In a camera aircraft that lands on its gimbal's legs, this part ties three leg tubes to the pan shaft and carries the pan servo. 300 a year.

Datum: the pan axis, nose toward -y.
- Three 25 mm tubes run out at 90, 210 and 330 degrees, axes 15.5 mm below the underside. Each has clamps at radius 42 and 78, with M3 screws 15.5 mm either side, and a 3 mm pin at radius 50.
- The shaft's neck, 27.86 mm, passes through the centre; its flange lies below, with M3 threads at radius 17.5 on the tube angles.
- The servo's output is at (0, -96.3). Its case, 40 × 20 mm, is centred at x = -10 and hangs through the part; M3 ear screws at x = -34 and 14, 5 mm either side of the output in y.
- Belt tensioning: 1.5 mm either way in y.
- Loads: 3.05 kN sideways from the neck in a bad landing; 113 N belt pull.

The landing load lies in the plane of the part, where flat sheet is strongest. I laser-cut it from 7075. At 1.9 mm the neck bears on its hole with 3,050 N / (28 × 1.9) = 57 MPa, and the sheet resists the bending from the belt's pull at the servo.

The centre hole is 28 mm, which leaves 0.14 mm of play and needs no reaming. The pin holes are cut to 3 mm.

Three lobes follow the tubes to radius 83. Between the front two, a nose 64 mm wide reaches out round the servo. The servo's window is 23.6 mm wide for a 20 mm case, and one slot under each ear serves both its screws, so the servo slides 3 mm in all to tension the belt.

Windows over the tubes and between shaft and servo take out weight. The plate measures about 161 × 197 mm.

The model, in build123d:

```python
"""Upper pan plate."""

import math
from build123d import *

PLATE = 1.9
HALF = 15.5  # from a tube's axis to a plate, and to a clamp screw
M3 = 3.4  # clearance hole
PIN_D = 3
LEG_ANGLES = (90, 210, 330)
PAN_CLAMPS = (42, 78)
PAN_PIN = 50
CARRIER_D = 37
BELT_PITCH = 3
PAN_TEETH = 130
PINION_TEETH = 20
PAN_BELT = 447
SERVO_CASE = (40, 20)
SERVO_HOLES = (48, 10)
SERVO_OFFSET = 10
TAKE_UP = 1.5  # of a belt's centre distance, each way
PAN_NECK_D = 28
PAN_SHAFT_PCD = 35
CUT = Mode.SUBTRACT


def polar(r, degrees):
    return r * math.cos(math.radians(degrees)), r * math.sin(math.radians(degrees))


def turned(point, degrees):
    (c, s), (x, y) = polar(1, degrees), point
    return x * c - y * s, x * s + y * c


def both_sides(points):
    """A closed outline from its half above the x axis."""
    return points + [(x, -y) for x, y in reversed(points) if y]


def rounded(corners, radius):
    """A polygon with round corners."""
    twice_area = sum(a[0] * b[1] - b[0] * a[1] for a, b in zip(corners, corners[1:] + corners[:1]))
    with BuildSketch() as sketch:
        Polygon(*(corners if twice_area > 0 else corners[::-1]), align=None)
        fillet(sketch.vertices(), radius)
    return sketch.sketch


def holes(spots, d=M3):
    with Locations(*spots):
        Circle(d / 2, mode=CUT)


def clamp_screws(clamps):
    """Screw centres of clamps given as (x, y, direction of the tube)."""
    return [(x + dx, y + dy) for x, y, angle in clamps for dx, dy in (polar(HALF, angle + 90), polar(HALF, angle - 90))]


def window(corners, radius=3):
    add(rounded(corners, radius), mode=CUT)


def servo_slide(seat):
    """How far a servo must go sideways, each way, to give the take-up along the line of centres."""
    sideways = (seat * Pos(0, 1)).position - seat.position
    return round(TAKE_UP / abs(sideways.dot(seat.position.normalized())), 1)


def servo_seat(seat):
    """The window for a servo, and the slot under each ear along which it slides to tension its belt."""
    travel = 2 * servo_slide(seat)
    with Locations(seat * Pos(-SERVO_OFFSET, 0)):
        RectangleRounded(SERVO_CASE[0] + 0.6, SERVO_CASE[1] + travel + 0.6, 2, mode=CUT)
        with GridLocations(SERVO_HOLES[0], 0, 2, 1):
            SlotCenterToCenter(SERVO_HOLES[1] + travel, M3, rotation=90, mode=CUT)


def pitch_radius(teeth):
    return teeth * BELT_PITCH / (2 * math.pi)


def centres(teeth, belt):
    """The distance from pulley to pinion at which a belt of that length is taut."""
    big, small = pitch_radius(teeth), pitch_radius(PINION_TEETH)
    b = belt - math.pi * (big + small)
    c = (b + math.sqrt(b * b - 8 * (big - small) ** 2)) / 4
    lean = math.asin((big - small) / c)
    return (b - 2 * lean * (big - small)) / (2 * math.cos(lean))


PAN_GRIPS = [(*polar(r, a), a) for a in LEG_ANGLES for r in PAN_CLAMPS]
PAN_PINS = [polar(PAN_PIN, a) for a in LEG_ANGLES]
PAN_SHAFT_SCREWS = [polar(PAN_SHAFT_PCD / 2, a) for a in LEG_ANGLES]
PAN_CENTRES = centres(PAN_TEETH, PAN_BELT)
PAN_SERVO = Pos(0, -PAN_CENTRES)


def pan_outline(nose):
    """Three lobes for the leg booms, with a nose between the front two if it carries the servo."""
    tip, half = PAN_CLAMPS[1] + 5, HALF + 5
    lobes = [[turned(p, a) for p in ((PAN_CLAMPS[0] - 4, -half), (tip, -half), (tip, half), (PAN_CLAMPS[0] - 4, half))] for a in LEG_ANGLES]
    waists = [[polar(23, a + 60)] for a in LEG_ANGLES]
    if nose:
        front = -PAN_CENTRES - 18
        lobes[1].pop()
        lobes[2].pop(0)
        waists[1] = [(-SERVO_OFFSET - 32, -PAN_CENTRES + 14), (-SERVO_OFFSET - 32, front), (32 - SERVO_OFFSET, front), (32 - SERVO_OFFSET, -PAN_CENTRES + 14)]
    with BuildSketch() as sketch:
        add(rounded([p for lobe, waist in zip(lobes, waists) for p in lobe + waist], 5))
        with PolarLocations(0, 3, LEG_ANGLES[0]):
            window(both_sides([(PAN_CLAMPS[1] - 4, HALF - 3), (PAN_PIN + 5, HALF - 3)]), 5)
            window(both_sides([(PAN_PIN - 6, HALF - 5), (CARRIER_D / 2 + 4, 5)]), 4)
        holes(clamp_screws(PAN_GRIPS))
        holes(PAN_PINS, PIN_D)
    return sketch.sketch


with BuildPart() as part:
    with BuildSketch():
        add(pan_outline(nose=True))
        Circle(PAN_NECK_D / 2, mode=CUT)
        holes(PAN_SHAFT_SCREWS)
        servo_seat(PAN_SERVO)
        window([(0, -25), (-46, -52), (-22, -76), (8, -76), (45, -51)], 6)
    extrude(amount=PLATE)

result = part.part
```
